- Gripping surface on the first bone of a robotic finger, for glass bottles and similar things.
- The bone is 13.6 mm wide; its front lies at y -7 and its back at y 6, with 1 mm bevels on the front edges. The joint axes are at z 0 and z 44.
- Both joints close to 90°. At z 44 the next bone's pad comes toward this one; at z 0, the knuckle, it is a bare link, whose front lies at most 7.5 mm from the axis.
- Keep the back free behind y 4.5: tendons run there.
- A 2.6 mm round lug sticks out of the +X flank to x 8, at y -3.6, z 37.
- A sensor holder sticks out of the same flank to x 9, from y -5.6 to -2 and from z 6.5 to 9.2.
- Contact force: up to 31 N at z 25.
- It stays on for the finger's life; 25 a year.

A bottle needs a surface that gives and doesn't slip, so the pad is soft NBR, pressed in a mould and bonded to the bone.

It wraps three sides, which gives the bond area on both flanks as well as in front. The outside is a barrel: 18 mm wide at z 25 and narrower toward both joints. In front there is 3.6 mm of rubber at the middle, where the force is highest, and about 2 mm at the sides. Rounded in both directions, it touches a bottle near its middle and spreads as it is pressed.

The far end is cut at 45° toward the joint axis, so that the next pad has room when the joint closes to a right angle. The knuckle end is square, at z 9.6: the rubber is only 8.6 mm deep there, so it needs no slope, and it stays 0.4 mm clear of the sensor holder. In front, a thin lip continues toward the knuckle. The flanks stop at y 4.3, short of the tendons, and a notch with 0.2 mm of play clears the lug.

CAD program (CadQuery, mm):

```python
"""Long pad."""

import cadquery as cq

FIRST_L = 44
BONE_W = 13.6
BONE_FRONT = 7
DRUM_R = 6
GAP = 0.2
BOND = 0.1
LUG_D = 2.6
LUG_Y = -3.6
LUG_BACK = 7
PAD_BACK = 4.3
LONG_PAD = [(9.6, 8, 8.6), (16, 8.7, 10), (25, 9, 10.7), (33, 8.7, 9.8), (40, 7.9, 7.9)]  # z, half width, belly


def along_x(points, x0, x1):
    """Extrudes a polygon drawn in (y, z)."""
    return cq.Workplane("YZ", origin=(x0, 0, 0)).polyline(points).close().extrude(x1 - x0)


def bone(length, grow=0.0, back=DRUM_R):
    x, y = BONE_W / 2 + grow, BONE_FRONT + grow
    points = [(-x, back), (-x, 1 - y), (1 - x, -y), (x - 1, -y), (x, 1 - y), (x, back)]
    return cq.Workplane("XY").polyline(points).close().extrude(length)


def pad_section(z, half, belly):
    side = [(half * 0.97, PAD_BACK), (half, 0), (half, -belly * 0.4), (half * 0.93, -belly * 0.74), (half * 0.66, -belly * 0.94)]
    skin = [*side, (0, -belly), *[(-x, y) for x, y in side[::-1]]]
    return cq.Workplane("XY", origin=(0, 0, z)).spline(skin).close().val()


def pad(rows, length):
    """A barrel round three sides of a bone, kept behind a 45° mitre at each joint. Here only the far end reaches its mitre."""
    body = cq.Workplane(obj=cq.Solid.makeLoft([pad_section(*row) for row in rows]))
    body = body.cut(bone(length, BOND))
    for z, way in ((0.3, 1), (length - 0.3, -1)):
        body = body.cut(along_x([(0, z), (-14, z + 14 * way), (-14, z)], -BONE_W, BONE_W))
    r = LUG_D / 2 + GAP
    y, z = LUG_Y + r, length - LUG_BACK - r
    notch = along_x([(-14, z), (y, z), (y, length), (-14, length)], BONE_W / 2 - 1, BONE_W)
    return body.cut(notch.edges("|X").fillet(r))  # notch for the lug


y = -BONE_FRONT - BOND
lip = along_x([(y, 7.8), (y - 0.7, 7.8), (y - 1.3, 8.8), (y - 1.3, 11), (y, 11)], -5.6, 5.6)  # lip toward the knuckle

result = pad(LONG_PAD, FIRST_L).union(lip)
```
